Two people lift a buoy's round hatch by two welded handles; with lamp and electronics it weighs about 10.5 kg, and a snatch may put 150 N on each handle. From the hatch's centre, each handle stands in two sockets of 8.5 mm diameter and 3 mm depth, at x = 160 and y = ±45 mm. Two M8 x 16 countersunk screws lie partly under it, at x = 168.5 and y = ±22 mm, and must come out with the handle in place. It is exposed to sea spray. The yearly need is 200.

The screws set the height. Each must rise a little over 16 mm and then slide out sideways, so the bar needs well over that beneath it. With its centre line 32 mm above the hatch, an 8 mm bar leaves 28 mm, which also takes gloved fingers.

A plain U, bent from round 316 with 12 mm bends, does the job. Its ends reach 3 mm into the sockets, which place it for welding without a jig. As a simply supported beam, the worst case, the crossbar sees 150 × 90/4 / 50 mm³ = 67 MPa. It is pickled and passivated after welding, to clear the heat tint that would rust in spray, and left unpainted, since hands would wear paint off.

The model, in FreeCAD:

```python
"""Hatch handle. z = 0 is the hatch's upper face; x = 0 is the handle's own plane, 160 from the hatch's centre."""

import math

import FreeCAD as App
import Part
from FreeCAD import Vector

GRIP_BAR = 8
GRIP_SPAN = 90
GRIP_H = 32
GRIP_BEND = 12
GRIP_SUNK = 3


def bar_path(points, radius):
    """Centre line of a bar that is bent at these corners."""
    edges = []
    start = points[0]
    for before, corner, after in zip(points, points[1:], points[2:]):
        u = (before - corner).normalize()
        v = (after - corner).normalize()
        half = u.getAngle(v) / 2
        setback = radius / math.tan(half)
        bend_start = corner + u * setback
        bend_end = corner + v * setback
        bend_mid = corner + (u + v).normalize() * (radius / math.sin(half) - radius)
        edges.append(Part.LineSegment(start, bend_start).toShape())
        edges.append(Part.Arc(bend_start, bend_mid, bend_end).toShape())
        start = bend_end
    edges.append(Part.LineSegment(start, points[-1]).toShape())
    return Part.Wire(edges)


def bar_section(d, points):
    return Part.Wire(Part.makeCircle(d / 2, points[0], points[1] - points[0]))


GRIP_CORNERS = [
    Vector(0, -GRIP_SPAN / 2, -GRIP_SUNK),
    Vector(0, -GRIP_SPAN / 2, GRIP_H),
    Vector(0, GRIP_SPAN / 2, GRIP_H),
    Vector(0, GRIP_SPAN / 2, -GRIP_SUNK),
]

result = bar_path(GRIP_CORNERS, GRIP_BEND).makePipeShell([bar_section(GRIP_BAR, GRIP_CORNERS)], True, False)
Part.show(result)
```
